I need the small pusher that lets a push-button turn a rocker alternately left and right. Measure from its seat inside the button, in mm, with depth towards the rocker.

The seat is a groove 10.5 long, 2.1 wide at its bottom and 3.2 wide at depth 0.5. The button is hollow beyond it, 6 wide and 10.8 long. Two return springs, bore 2.5, stand 7.4 apart along the groove. They press the pusher into the seat with 0.55 N each when 9.1 long; their fixed ends lie at depth 10.4. Between them the pusher passes an opening 4.2 long and 10.4 wide.

The rocker's axis lies at depth 12.6, parallel to the groove. At rest its crest is tilted 22° to one side and its top is at depth 10.3. The pusher must slide off the crest into the pocket beside it, push with up to 11 N, then return to the middle without catching. Grease is allowed. Make 200,000 a year.

Two things matter here: the pusher must swing freely to either side, and always come back. Its head is therefore a flat 2 mm wide. To swing, it has to tip on one edge of that flat, and the springs' 1.1 N preload pushes it back with about 1.1 N·mm.

The tip is rounded to 0.5 mm radius, with its centre 9.4 mm from the seat. As the cam tips on its edge the tip reaches √(9.4² + 1²) + 0.5 = 9.95 mm, which clears the crest by 0.35 mm.

The head is 10.2 mm long and 1.3 mm deep, with two tapered pegs that centre the springs. The stem is 3 mm thick to pass the 4.2 mm opening, and widens from 1 mm at the tip to 2.2 mm under the head.

PA6 suits a greased, rubbing part. It is moulded with the gate on the side of the head, away from the seat and the tip.

CAD program (OpenSCAD, mm):

```openscad
/* Cam. The return springs press its flat head on the button. It swings only by tipping on an edge of that flat, so their whole
preload brings it back to the middle. Its tip runs in contact grease.

The seat is at Z = 0, depth runs towards -Z, and the groove lies along Y. */

$fn = 96;

BUTTON_L = 12.8;
CAM_L = 9.4;
CAM_FLAT = 2;
CAM_HEAD = [3.2, 1.3];
CAM_T = 3;
TIP_R = 0.5;
RETURN_PITCH = 7.4;

width = CAM_HEAD[0];
height = CAM_HEAD[1];
eps = 0.01;

module head() {
    rotate([90, 0, 0])
        linear_extrude(BUTTON_L - 2.6, center = true)
            polygon([
                [width / 2, -height],
                [CAM_FLAT / 2, 0],
                [-CAM_FLAT / 2, 0],
                [-width / 2, -height]
            ]);
}

module blade() {
    rotate([90, 0, 0])
        linear_extrude(CAM_T, center = true) {
            polygon([
                [TIP_R, -CAM_L],
                [TIP_R + 0.03, 2.5 - CAM_L],
                [1.1, -height],
                [1.1, -height + eps],
                [-1.1, -height + eps],
                [-1.1, -height],
                [-TIP_R - 0.03, 2.5 - CAM_L],
                [-TIP_R, -CAM_L]
            ]);
            translate([0, -CAM_L])
                circle(TIP_R);
        }
}

module pegs() {
    for (y = [-RETURN_PITCH / 2, RETURN_PITCH / 2])
        translate([0, y, -height])
            rotate_extrude()
                polygon([
                    [0, eps],
                    [0, -1.2],
                    [2.2 / 2 - 1.2 * tan(15), -1.2],
                    [2.2 / 2, 0],
                    [2.2 / 2, eps]
                ]);
}

union() {
    head();
    blade();
    pegs();
}
```
